Inside the upper arm of a packing robot, loose greased wires and two 6 mm air hoses come out of a window in the casting. They then run along its outer face to the elbow. They slide back and forth as the elbow bends through 162°, and must not rub on the window's edge or be gripped. Together they make a bundle of about Ø16.

Set the origin on the casting's face, midway between two M4 threads 14 mm apart along the arm (x); y points across the arm and z out of the face. The window ends at x = −16. The bundle's middle line runs along x at y = −25, z = 17. A cover's lining lies above everything at z = 32.7. Forces are a few newtons. Yearly need: 500 pieces.

Wires that slide need a smooth ring that is wider than they are, so the way through is 26 x 19.5 mm for a Ø16 bundle. It is centred on y = −25, between two 6 mm horns.

An 8 mm floor bar lifts the wires off the casting and the window's edge. A 4.5 mm roof bar keeps them in when the cover is off. Its top is at 32 mm, 0.7 under the lining. All four sides are rounded where the wires run in and out: 3.6 mm on the floor, 2.8 on the horns, 2 on the roof.

The screws sit beside the ring, in a 3 mm foot, so a key reaches them with the wires in place. The piece is 26 mm long and stays 3 mm clear of the window.

PA12 slides well on greased cable jackets. Printed from powder, the closed ring needs no mould with cores, and tumbling takes off the rough skin.

The model, in FreeCAD:

```python
"""Arm fairlead."""

import FreeCAD as App
import Part
from FreeCAD import Vector

THREAD = {4: dict(clear=4.5)}
FAIRLEAD = dict(length=26, way=26, horn=6, foot=3, beside=-25, arm=(8, 32, 4.5))
BRACKET = dict(margin=6.5, holes=(-7, 7))

X, Y, Z = Vector(1, 0, 0), Vector(0, 1, 0), Vector(0, 0, 1)


def oblong(low, high, r, axis):
    """A block between two corners, its four edges along the axis rounded."""
    size = high - low
    block = Part.makeBox(size.x, size.y, size.z, low)
    edges = [e for e in block.Edges if abs(e.tangentAt(e.FirstParameter).dot(axis)) > 0.99]
    return block.makeFillet(r, edges)


def fairlead(floor, height, roof):
    """Leads the harness clear of a window's edges without gripping it. Without a roof, the cover closes its fork."""
    f = FAIRLEAD
    half, side = f["length"] / 2, f["way"] / 2 + f["horn"]
    back, front = f["beside"] - side, f["beside"] + side

    foot = oblong(Vector(-half, back, 0), Vector(half, BRACKET["margin"], f["foot"]), 2, Z)
    parts = [oblong(Vector(-half, back + 3, 0), Vector(half, front - 3, floor), 0.45 * floor, Y)]
    if roof:
        parts.append(oblong(Vector(-half, back + 3, height - roof), Vector(half, front - 3, height), 0.45 * roof, Y))
    for y in (back, front - f["horn"]):
        parts.append(oblong(Vector(-half, y, 0), Vector(half, y + f["horn"], height), 2.8, Z))
    fork = foot.multiFuse(parts).removeSplitter()

    # The two screws of a cable bracket, side by side about a point.
    holes = [Part.makeCylinder(THREAD[4]["clear"] / 2, f["foot"], Vector(x, 0, 0)) for x in BRACKET["holes"]]
    return fork.cut(holes).removeSplitter()


result = fairlead(*FAIRLEAD["arm"])
Part.show(result)
```
